Three motors stick out behind a robot's elbow and need a cover against dust and dripping water. Dimensions start at the middle motor's axis on the elbow's rear face, y to the side and z up. All the motors are 72 mm square. The middle one ends 150 mm behind the face; two more, at (±38, 76), end at 115 mm. The face spans y = -92 to 170 and z = -176 to 131, with corners cut by 78 × 62 mm at +y above, by 42 × 32 mm at -y below, and by about 14 mm at the other two. A 3 mm foam seal, 7 mm wide, lies round its edge and should be squeezed to 2 mm. M5 threads are at (-76, -10), (62, -30), (-20, -145) and (62, -145). An M32 cable plug enters from the -y side, 50 mm behind the face at z = -60, with its seat at y = -92; it clamps up to 13 mm. Twenty a year, with no tool over €10,000.

Twenty covers a year can't pay for a mould, and a faceted hood with deep screw wells would be slow to weld from sheet. I print it in PA12 powder, which needs no tool, and paint it.

The shell follows the elbow's outline at the face, then closes in round the motors. Its wall is 3 mm, measured square to the motors' axes, so it is thinner where it slopes: 1.7 mm on the +y side, 1.3 mm underneath, and 1.2 mm at the least, on the corner between those two, 122 mm behind the face. PA12 powder still prints that, but it is the cover's weak spot against a knock. The shell leaves 5 mm behind the middle motor. A flange 7 mm wide presses on the foam.

Plastic would creep if the screws pulled against foam alone, and the seal would be crushed unevenly. So each screw runs in a well whose foot, 10 mm across, stands on the metal face 2 mm beyond the flange. The feet take the clamping force and set the foam to 2 mm. The wells are tubes open to the outside, with 8 mm of floor under each head, so short M5 screws do and their holes don't open into the room.

Where the cable plug enters, the wall grows to a boss 48 mm across and 10 mm thick, within the plug's 13 mm.

CAD program (build123d, mm):

```python
"""Rear cover. x runs forward, from the motors into the elbow: the elbow's rear face is at x = -150, and the middle motor's axis at y = 0, z = 50."""

import math
from functools import cache
from build123d import *

def both(size, middle=0):
    return (middle - size, middle + size)


CENTRE = [(0, 0)]
CLEAR = {3: 3.4, 4: 4.5, 5: 5.5, 6: 6.6, 8: 9, 10: 11, 12: 13.5, 16: 17.5, 20: 22}
FOAM_GAP = 2
DRAFT = math.tan(math.radians(1.5))
FORE_RISE = 50
BEAM_END, BEAM_HALF = 630, 82
ELBOW_REAR = -150
BEAM_ROW = (-BEAM_HALF, BEAM_HALF, FORE_RISE - BEAM_HALF, FORE_RISE + BEAM_HALF, (28, 28), (28, 28), (28, 28), (28, 28))
ELBOW_ROWS = [
    (-308, -50, 48, 2, 158, (12, 30), (12, 30), (12, 12), (10, 10)),
    (-272, -86, 96, -72, 174, (18, 14), (12, 12), (46, 40), (12, 12)),
    (-232, -89, 152, -106, 178, (62, 50), (13, 13), (46, 40), (14, 14)),
    (-156, -92, 170, -126, 181, (78, 62), (14, 14), (42, 32), (14, 12)),
    (-20, -98, 170, -132, 172, (78, 62), (20, 20), (42, 32), (14, 12)),
    (150, -94, 132, -104, 144, (42, 36), (26, 26), (36, 30), (16, 16)),
    (240, -BEAM_HALF, BEAM_HALF, -38, 133, (28, 28), (28, 28), (28, 28), (28, 28)),
    (BEAM_END + 8, *BEAM_ROW)]
COVER_WALL = 3
COVER_FLANGE, WELL_FOOT = 7, 10  # the cover presses a flange on to foam, and stands on the feet of its screw wells
REAR_SCREWS, HARNESS_PORT = [(-76, 40), (62, 20), (-20, -95), (62, -95)], (-200, -10)
GLAND_THREAD = 32
GLAND_SEAT_Y = (-92, -82)
ADD, CUT, KEEP = Mode.ADD, Mode.SUBTRACT, Mode.INTERSECT
UP = (Align.CENTER, Align.CENTER, Align.MIN)
WAYS = {"X": Vector(1, 0, 0), "Y": Vector(0, 1, 0), "Z": Vector(0, 0, 1)}


def point(axis, h, u=0.0, v=0.0):
    """The point h along an axis; u and v are the other two coordinates, in x, y, z order."""
    return Vector({"X": (h, u, v), "Y": (u, h, v), "Z": (u, v, h)}[axis])


def on(axis, h):
    """The sketch plane across an axis; its x and y are u and v."""
    return Plane(point(axis, h), point(axis, 0, 1, 0), WAYS[axis] * (-1 if axis == "Y" else 1))


def stand(axis, h, spot=(0, 0), way=1):
    """A place whose z points along (or against) an axis."""
    return Plane(point(axis, h, *spot), point(axis, 0, 1, 0), WAYS[axis] * math.copysign(1, way)).location


def outline(points, radius=0.0):
    """A face through corners (u, v) or (u, v, radius)."""
    corners, ends = [Vector(p[0], p[1]) for p in points], []
    for k, (p, here) in enumerate(zip(points, corners)):
        a, b = (corners[k - 1] - here).normalized(), (corners[(k + 1) % len(points)] - here).normalized()
        r, half = p[2] if len(p) > 2 else radius, math.radians(a.get_angle(b)) / 2
        ends.append((here + a * (r / math.tan(half)), here + (a + b).normalized() * (r / math.sin(half) - r), here + b * (r / math.tan(half))) if r else (here,))
    edges = []
    for here, after in zip(ends, ends[1:] + ends[:1]):
        if len(here) > 1:
            edges.append(Edge.make_three_point_arc(*here))
        if (after[0] - here[-1]).length > 1e-6:
            edges.append(Edge.make_line(here[-1], after[0]))
    return Face(Wire(edges))


def oblong(us, vs, radius=0.0):
    return outline([(us[0], vs[0]), (us[1], vs[0]), (us[1], vs[1]), (us[0], vs[1])], radius)


def prism(axis, face, start, end, mode=ADD):
    """Extrudes a face along an axis."""
    extrude(on(axis, start) * face, amount=abs(end - start), dir=WAYS[axis] * math.copysign(1, end - start), mode=mode)


def block(xs, ys, zs, radius=0.0, mode=ADD):
    prism("Z", oblong(xs, ys, radius), *zs, mode)


def boss(axis, d, start, end, spots=CENTRE, mode=ADD):
    with Locations(*[stand(axis, start, spot, end - start) for spot in spots]):
        Cylinder(d / 2, abs(end - start), align=UP, mode=mode)


def hole(axis, d, start, end, spots=CENTRE):
    boss(axis, d, start, end, spots, CUT)


def facets(y0, y1, z0, z1, near_top, far_top, far_bottom, near_bottom, wall=0.0):
    """An eight-sided section whose top and bottom fall away from the elbow casting's parting at y = 0; with a wall, the room inside it."""
    y0, y1, z0, z1, r = y0 + wall, y1 - wall, z0 + wall, z1 - wall, max(12 - wall, 4)
    (a, b), (c, d), (e, f), (g, h) = ((max(u - 0.55 * wall, 5), max(v - 0.55 * wall, 5)) for u, v in (near_top, far_top, far_bottom, near_bottom))
    return outline([(y1, z1 - DRAFT * y1 - b), (y1 - a, z1 - DRAFT * (y1 - a)), (0, z1, 0), (y0 + c, z1 + DRAFT * (y0 + c)), (y0, z1 + DRAFT * y0 - d),
                    (y0, z0 - DRAFT * y0 + f), (y0 + e, z0 - DRAFT * (y0 + e)), (0, z0, 0), (y1 - g, z0 + DRAFT * (y1 - g)), (y1, z0 + DRAFT * y1 + h)], r)


def elbow_skin(wall=0.0):
    """The outer body that the elbow and this cover share; with a wall, the room inside it."""
    rows = [(ELBOW_ROWS[0][0] + wall, *ELBOW_ROWS[0][1:]), *ELBOW_ROWS[1:]]
    return Solid.make_loft([(on("X", x) * facets(*row, wall=wall)).outer_wire() for x, *row in rows], True)


def elbow_row(x):
    """The row of the elbow's outer body at any x."""
    (a, *near), (b, *far) = next(pair for pair in zip(ELBOW_ROWS, ELBOW_ROWS[1:]) if pair[1][0] >= x)
    between = lambda u, v: tuple(map(between, u, v)) if isinstance(u, tuple) else u + (v - u) * (x - a) / (b - a)
    return tuple(map(between, near, far))


def wells(axis, spots, floor, reach, way, skin):
    """Screw wells in a printed cover: tubes from its seat out to its skin, each with a floor for the head."""
    with BuildPart(mode=Mode.PRIVATE) as tubes:
        boss(axis, 16, floor, floor + way * reach, spots)
        add(skin, mode=KEEP)
    add(tubes.part)
    hole(axis, 10, floor + way * 8, floor + way * reach, spots)
    hole(axis, CLEAR[5], floor, floor + way * 8, spots)


def well_feet(axis, spots, start, end):
    boss(axis, WELL_FOOT, start, end, spots)
    hole(axis, CLEAR[5], start, end, spots)


@cache
def make_rear_cover():
    rim = ELBOW_REAR - FOAM_GAP
    with BuildPart() as room:
        add(elbow_skin(COVER_WALL))
        block((-400, rim - COVER_WALL), both(300), both(300), mode=KEEP)
    with BuildPart() as cover:
        add(elbow_skin())
        add(room.part, mode=CUT)
        prism("X", facets(*elbow_row(ELBOW_REAR), wall=COVER_FLANGE), rim - COVER_WALL - 1, ELBOW_REAR, CUT)
        wells("X", REAR_SCREWS, ELBOW_REAR, 170, -1, elbow_skin(1))
        block((-400, rim), both(300), both(300), mode=KEEP)
        well_feet("X", REAR_SCREWS, rim, ELBOW_REAR)
        boss("Y", GLAND_THREAD + 16, *GLAND_SEAT_Y, [HARNESS_PORT])  # the cable plug's seat
        hole("Y", GLAND_THREAD + 0.5, *GLAND_SEAT_Y, [HARNESS_PORT])
    return cover.part


result = make_rear_cover()
```
